The outer face of a toy car's wheel needs a cover, which also takes the screws that hold the wheel together. Heights are from the wheel's middle plane, outward.

- It lies in a round recess of 22.9 mm radius, and rests on a ledge at 13 mm, 1.2 mm wide. Inside the ledge, the wheel's plate is open down to its floor at 8.5 mm.
- Five sockets, 4.6 mm across, go down from that floor to seats at 2 mm. They lie on a 17.5 mm radius, 72 degrees apart.
- A 2.2 mm tapping screw comes up through each seat from the inboard side, with its tip at 8.7 mm. No screw may show outside.
- A screw with a 3.2 mm head is driven along the wheel's axis from outside, after the cover is on.
- Nothing may stand beyond 17 mm.
- Pupils turn the wheel by this face, so it should give grip and hide scratches.
- 80,000 a year, for indoor use.

This cover is also the nut for five screws, so I mould it in ABS, which holds tapping screws well and gives a crisp pattern.

The disc has a 22.8 mm radius, 0.1 mm less than the recess. Five bosses, 4.4 mm across, reach down to the seats at 2 mm. Their blind holes are 1.7 mm at the bottom and open slightly toward the mouth. The screws enter 6.7 mm, about three diameters, and 1.3 mm of plastic closes each hole at the face.

The outer ring carries 180 diamond points in five rows, 0.7 mm high, for grip and to hide scratches. They end at 15 mm. The middle is dished to a 1.4 mm floor with a 6.2 mm hole, wide enough for the centre screw's head and the driver. Six low studs stand round it.

A flat on the rim, 0.5 mm deep, takes the gate, so that its stub can't touch the recess. The mould has two plates and no slides.

The part in build123d (millimetres):

```python
"""Hub cap."""

from functools import cache
from math import cos, radians, sin, tan
from build123d import *

DRAFT = 1
BORE_DRAFT = 0.6
BOTTOM = (Align.CENTER, Align.CENTER, Align.MIN)
PILOT_D = 1.6
FACE_Z = 13.8
WHEEL_SCREWS = 5
SCREW_R = 17.5
BOSS_D, BOSS_END = 4.4, 2  # the hub cap's screw bosses
HUBCAP_R, HUBCAP_SEAT, KNURL_R, KNURL_COUNT, KNURL_ROWS = 22.8, 13, 14.2, 36, 5
HUBCAP_FLAT = HUBCAP_R - 0.5  # a flat on the rim takes the gate, whose stub then clears the plate's recess
STUDS, STUD_R, STUD_D, HUBCAP_BORE = 6, 6.4, 2.2, 6.2


def polar(r, angle):
    return r * cos(radians(angle)), r * sin(radians(angle))


def turned(outline, plane=Plane.XZ, axis=Axis.Z):
    """A solid of revolution through the points (radius, height)."""
    with BuildPart() as part:
        with BuildSketch(plane):
            Polygon(*outline, align=None)
        revolve(axis=axis)
    return part.part


def lean(depth):
    return depth * tan(radians(BORE_DRAFT))


def core_pin(d, tip, root, land=0):
    """A moulded hole along z: d across at its tip and over the land, drafted from there to its root."""
    knee = tip + (land if root > tip else -land)
    return turned([(0, tip), (d / 2, tip), *([(d / 2, knee)] if land else []), (d / 2 + lean(abs(root - knee)), root), (0, root)])


def diamond(r, half_length, half_angle, z):
    base = [(r - half_length, 0), polar(r, -half_angle), (r + half_length, 0), polar(r, half_angle)]
    with BuildPart() as part:
        with BuildSketch(Plane.XY.offset(z)):
            Polygon(*base, align=None)
        with BuildSketch(Plane.XY.offset(z + 0.7)):
            Polygon(*[(r + (x - r) / 8, y / 8) for x, y in base], align=None)
        loft(ruled=True)
    return part.part


@cache
def make_hub_cap():
    """A dished disc with a ring of diamond points; the wheel's screws go into its bosses."""
    top, dish, bore = FACE_Z + 0.5, FACE_Z - 1, HUBCAP_BORE / 2
    row, step = (HUBCAP_R - KNURL_R - 0.4) / (KNURL_ROWS + 1), 180 / KNURL_COUNT
    steps = [p for k in range(3) for p in ((KNURL_R - 0.3 - k, top - k / 2), (KNURL_R - 0.5 - k, top - (k + 1) / 2))]
    points = [diamond(KNURL_R + 0.2 + (k + 1) * row, 0.94 * row, 0.94 * step, top) for k in range(KNURL_ROWS)]
    with BuildPart() as part:
        add(turned([(bore, dish - 1.4), (KNURL_R - 2.8, dish - 1.4), (KNURL_R - 0.1, HUBCAP_SEAT), (HUBCAP_R, HUBCAP_SEAT), (HUBCAP_R - 0.05, top), *steps,
                    (bore + 1.2, dish), (bore + 1.1, top - 0.3), (bore, top - 0.3)]))
        with PolarLocations(SCREW_R, WHEEL_SCREWS):
            add(turned([(0, BOSS_END), (BOSS_D / 2 - 0.3, BOSS_END), (BOSS_D / 2, BOSS_END + 0.3),
                        (BOSS_D / 2 + lean(HUBCAP_SEAT - BOSS_END), HUBCAP_SEAT), (0, HUBCAP_SEAT)]))
            add(core_pin(PILOT_D + 0.1, HUBCAP_SEAT, BOSS_END), mode=Mode.SUBTRACT)
        with Locations((0, 0, dish)):
            with PolarLocations(STUD_R, STUDS):
                Cone(STUD_D / 2, STUD_D / 2 - 0.1, 1.2, align=BOTTOM)
        add([Rot(0, 0, (2 * i + k) * step) * point for k, point in enumerate(points) for i in range(KNURL_COUNT)])
        split(bisect_by=Plane(Pos(0, HUBCAP_FLAT, HUBCAP_SEAT) * Rot(90 + DRAFT, 0, 0)))
    return part.part


result = make_hub_cap()
```
